In a floor robot's gearbox, this part takes the drive from a worm and hands it on to a slower gear. Zero is the shoulder on its shaft; heights go up from there.

- Shaft: steel, 3 mm, with a knurl that stands 0.1 mm over. It must turn with the part, as it also drives the brushes.
- Worm: acetal, single start, module 0.5, pitch diameter 5 mm. Its axis crosses 13.5 mm from the shaft, 5.05 mm up. One turn of the shaft takes 44 of the worm.
- Driven gear: acetal, 43 teeth, module 0.5, profile shift -0.2, 15 mm from the shaft, from 0 to 3 mm up. It is 22.3 mm across, with a 5.4 mm hub up to 7 mm. The ratio is 43 to 17.
- The upper bearing's face is 10.9 mm up. The shaft needs about 0.2 mm of end play.
- Duty: 240 rpm, with up to 13 mN m to the driven gear, greased. Annual quantity 200,000.

Both mates are acetal, so I mould this part in nylon (PA6); unlike plastics wear each other less. Wheel and pinion are one piece, so no joint between them can slip.

The 17-tooth pinion runs from 0 to 3.55 mm, and the 44-tooth wheel sits on top of it. The wheel, 23 mm across, overlaps the driven gear in plan, and this height lifts it 0.55 mm clear. The pinion has a profile shift of +0.2, which matches its mate and thickens the tooth roots. At 13/4.25 = 3.1 N a root sees about 3.1/(3 x 0.5 x 0.3) = 7 MPa.

The wheel's face is 3 mm, centred on the worm. Its teeth are straight, so it leaves the mould without turning, and 0.1 mm of backlash allows for the worm's lead angle. The web is 1.4 mm thick. A hub up to 10.7 mm lengthens the press fit on the shaft, in a 2.95 mm bore, and leaves the end play.

The part in CadQuery (millimetres):

```python
"""Worm wheel."""

import math
import cadquery as cq

WALL = 1.6
THIN = 1.4
DRAFT = 1
LEAD_IN = (0.2, 0.5)  # at the mouth of a bore: across and deep
WELL_Z = 30
MODULE, PRESSURE_ANGLE, BACKLASH, SHIFT = 0.5, 20, 0.05, 0.2
WORM_WHEEL_TEETH = 44
PINION_TEETH = 17
GEAR_Z = 35.5
GEAR_FACE = 3
COUNTERSHAFT_D = 3
PRESS = 0.05
DRIVE_MOTOR = (20.1, 15.1, 25, 5, 3, 9, 6.1, 1.6)  # size 130
GEARBOX_Z = WELL_Z + WALL
GEARBOX_FLOOR = GEARBOX_Z + THIN
GEARBOX_TOP = GEARBOX_FLOOR + DRIVE_MOTOR[1]
WORM_Z = (GEARBOX_FLOOR + GEARBOX_TOP) / 2
WORM_WHEEL_HUB_L = 10.7


def lean(height, draft=DRAFT):
    return abs(height) * math.tan(math.radians(draft))


def polar(r, angle, about=(0, 0)):
    return about[0] + r * math.cos(math.radians(angle)), about[1] + r * math.sin(math.radians(angle))


def pin(d, root, tip, draft=DRAFT):
    """A round boss or core pin from height root to height tip, d across at its tip."""
    return cq.Workplane(
        obj=cq.Solid.makeCone(
            d / 2 + lean(tip - root, draft),
            d / 2,
            abs(tip - root),
            pnt=cq.Vector(0, 0, root),
            dir=cq.Vector(0, 0, math.copysign(1, tip - root)),
        )
    )


def lead_in(d, mouth, way):
    """The chamfer at the mouth of a bore that runs on upward (way 1) or downward."""
    across, deep = LEAD_IN
    return pin(d, mouth, mouth + way * deep, math.degrees(math.atan2(across, deep)))


def toothed(teeth, flank):
    """A closed row of teeth, the first on +x. flank: (radius, half angle of the tooth) at the root, then at the foot, middle and tip of the curve."""
    root, root_half = flank[0]
    outline = cq.Workplane("XY").moveTo(*polar(root, -root_half))
    for k in range(teeth):
        turn = 360 * k / teeth
        rise, fall = ([polar(r, turn + side * half) for r, half in flank] for side in (-1, 1))
        outline = (
            outline.lineTo(*rise[1])
            .threePointArc(rise[2], rise[3])
            .threePointArc(polar(flank[-1][0], turn), fall[3])
            .threePointArc(fall[2], fall[1])
            .lineTo(*fall[0])
            .threePointArc(polar(root, turn + 180 / teeth), polar(root, turn + 360 / teeth - root_half))
        )
    return outline.close()


def spur(teeth, shift=0, backlash=BACKLASH):
    """The outline of an involute spur gear."""
    alpha, pitch = math.radians(PRESSURE_ANGLE), MODULE * teeth / 2
    base, root, tip = pitch * math.cos(alpha), pitch - (1.25 - shift) * MODULE, pitch + (1 + shift) * MODULE
    involute = lambda r: math.tan(math.acos(base / r)) - math.acos(base / r)
    thick = MODULE * (math.pi / 2 + 2 * shift * math.tan(alpha)) - backlash
    half = lambda r: math.degrees(thick / 2 / pitch + involute(pitch) - involute(r))
    foot = max(base, root + 0.25 * MODULE)
    return toothed(teeth, [(root, half(foot))] + [(r, half(r)) for r in (foot, (foot + tip) / 2, tip)])


# straight teeth, with backlash enough for the worm's lead angle
low = WORM_Z - GEAR_FACE / 2 - GEAR_Z
bore_d = COUNTERSHAFT_D - PRESS
wheel = (
    spur(PINION_TEETH, SHIFT)
    .extrude(low)
    .union(spur(WORM_WHEEL_TEETH, backlash=2 * BACKLASH).extrude(GEAR_FACE).translate((0, 0, low)))
    .cut(pin(MODULE * WORM_WHEEL_TEETH - 4.4, low + GEAR_FACE, low + THIN))
    .union(pin(7, low + THIN, WORM_WHEEL_HUB_L))
    .cut(cq.Workplane("XY").circle(bore_d / 2).extrude(WORM_WHEEL_HUB_L))
    .cut(lead_in(bore_d, 0, 1))
)

result = wheel
```
